- Shields a safety scanner at the end of a horizontal arm, high on the right side of a driverless truck. 60 a year.
- Datum: the arm's end face and axis; outward along the arm, x forward, z up.
- The arm ends in a flange of 92 with four M5 screws on a 76 circle, at 45° to the horizontal. The scanner bolts on through the same four, and its lead comes out of the arm's middle.
- The scanner is 88 across, reaches at most 40 above the axis, and ends 214 out. From 140 outward it needs a free view forward, straight down and level to the rear.
- Its status lamps, 150 and 195 out and 29 above the axis, must be seen from behind.
- A beacon, 38 across, stands on top, 105 out. It has two M4 screws 18 apart along x, and a lead 12 nearer the arm.
- Two M4 screws for the cables go through the back, 20 and 75 out and 29 above the axis, with their nuts inside.
- Dust falls from above, and people brush against it in service.

The hood needs a roof, a back and a fixing, and must leave the front and underside open for the beam. That suits one laser-cut blank of 2 mm DC01, bent, welded along two seams and powder coated.

The end plate is clamped between the arm's flange and the scanner, so the scanner's own screws hold the hood. It has four holes of 5.5, and one of 40 for the lead. The roof is 130 × 225, so it covers the scanner's whole length, and its underside lies 8 mm above the scanner's highest point.

The rear face comes down only to 15 above the axis where the scanner looks out, and the level view passes under it. Nearer the arm a slanted skirt closes the lower rear. It stops 100 out, well before the beam. Two windows of 30 × 18 show the lamps. The roof has the beacon's holes, and the rear face two more for the cables' M4 screws.

Straight from the laser, the hood could cut people who brush against it: its open edges would be sharp, and the roof, the rear face, the end plate and the skirt would each end in a square free corner. So these four corners are rounded to 5 in the blank, and after welding and before coating, all open edges are dressed by 0.2 to 0.5 on both faces. The model shows the round corners, but leaves out the dressing.

The model, in OpenSCAD:

```openscad
// Right sensor hood.

$fn = 96;
eps = 0.01;

CLEAR_4 = 4.5;
CLEAR_5 = 5.5;
FLANGE_PCD = 76;
HOOD_L = 225;
HOOD_T = 2;
HOOD_R = 2;              // inside radius of the bends
BEND = HOOD_R + HOOD_T;  // outside radius of the bends
SEAM = HOOD_T + 0.5;     // from an outer corner to the sheet's edge at a seam
RELIEF = HOOD_T;         // bends stop short of the closed corners
CORNER_R = 5;

HOOD_REAR_X = -62;
BEACON_Y = 105;

rear = HOOD_REAR_X;
front = 68;
top = 50;
lip = 12;
low = -50;
skirt = -100;
skirt_x = -28;           // lower edge of the skirt

lean = atan2(skirt_x - rear, lip - low);
skirt_l = norm([skirt_x - rear, lip - low]);
skirt_back = BEND * tan(lean / 2);


// Waste outside a rounded corner at the origin, with the sheet towards +x and +y
module corner_waste(r = CORNER_R) {
    difference() {
        translate([-eps, -eps]) square(r + eps);
        translate([r, r]) circle(r);
    }
}

// Bend about z from the x axis, with short tabs that run into the flat sheets
module bend(angle, length) {
    steps = ceil($fn * angle / 360);
    function at(r, a, tab = 0) = [r * cos(a) - tab * sin(a), r * sin(a) + tab * cos(a)];
    linear_extrude(length)
        polygon(concat(
            [at(HOOD_R, 0, -eps), at(BEND, 0, -eps)],
            [for (k = [0:steps]) at(BEND, angle * k / steps)],
            [at(BEND, angle, eps), at(HOOD_R, angle, eps)],
            [for (k = [steps:-1:0]) at(HOOD_R, angle * k / steps)]
        ));
}

// A hole down the z axis through a sheet whose outer face is at z = 0
module hole(d) {
    translate([0, 0, -HOOD_T - eps]) cylinder(d = d, h = HOOD_T + 2 * eps);
}

module rounded_rectangle(x, y, r) {
    offset(r) square([x - 2 * r, y - 2 * r], center = true);
}

module roof() {
    translate([0, 0, top - HOOD_T])
        linear_extrude(HOOD_T)
            difference() {
                translate([rear + BEND, -HOOD_L])
                    square([front - rear - BEND, HOOD_L - BEND]);
                translate([front, -HOOD_L]) rotate(90) corner_waste();
            }
}

module rear_face() {
    translate([rear, 0, 0])
        rotate([90, 0, 90])
            linear_extrude(HOOD_T)
                difference() {
                    polygon([
                        [-SEAM, top - BEND],
                        [-HOOD_L, top - BEND],
                        [-HOOD_L, lip + 3],
                        [skirt, lip + 3],
                        [skirt, lip + skirt_back],
                        [-SEAM, lip + skirt_back]
                    ]);
                    translate([-HOOD_L, lip + 3]) corner_waste();
                }
}

module end_plate() {
    rotate([90, 0, 0])
        linear_extrude(HOOD_T)
            difference() {
                polygon([
                    [rear + SEAM, top - BEND],
                    [front, top - BEND],
                    [front, low],
                    [skirt_x + SEAM / cos(lean), low],
                    [rear + SEAM, lip + SEAM * tan(lean / 2)]
                ]);
                translate([front, low]) rotate(90) corner_waste();
            }
}

module skirt_sheet() {
    translate([rear, 0, lip])
        rotate([0, -lean, 0])
            rotate([90, 0, 90])
                linear_extrude(HOOD_T)
                    difference() {
                        translate([skirt, -skirt_l])
                            square([-SEAM - skirt, skirt_l - skirt_back]);
                        translate([skirt, -skirt_l]) corner_waste();
                    }
}

module bends() {
    // roof to rear face
    translate([rear + BEND, -BEND - RELIEF, top - BEND])
        rotate([90, 0, 0]) rotate(90)
            bend(90, HOOD_L - BEND - RELIEF);
    // roof to end plate
    translate([rear + BEND + RELIEF, -BEND, top - BEND])
        rotate([90, 0, 90])
            bend(90, front - rear - BEND - RELIEF);
    // rear face to skirt
    translate([rear + BEND, -SEAM - RELIEF, lip + skirt_back])
        rotate([90, 0, 0]) rotate(180)
            bend(lean, -skirt - SEAM - RELIEF);
}

difference() {
    // The free corners of roof, rear face, end plate and skirt are rounded; all open edges are dressed by 0.2 to 0.5 before coating, which isn't drawn
    union() {
        roof();
        rear_face();
        end_plate();
        skirt_sheet();
        bends();
    }

    // End plate: flange screws and bore
    rotate([-90, 0, 0]) {
        for (a = [45:90:315])
            rotate(a) translate([FLANGE_PCD / 2, 0, 0]) hole(CLEAR_5);
        hole(40);
    }

    // Roof: beacon screws and cable
    for (x = [-9, 9])
        translate([x, -BEACON_Y, top]) hole(CLEAR_4);
    translate([0, 12 - BEACON_Y, top]) hole(7);

    // Rear face: sensor hood screws
    for (y = [20, 75])
        translate([rear, -y, 29]) rotate([0, -90, 0]) hole(CLEAR_4);

    // windows on the scanner's lamps
    for (y = [-150, -195])
        translate([rear - eps, y, 29])
            rotate([90, 0, 90])
                linear_extrude(HOOD_T + 2 * eps)
                    rounded_rectangle(30, 18, 5);
}
```
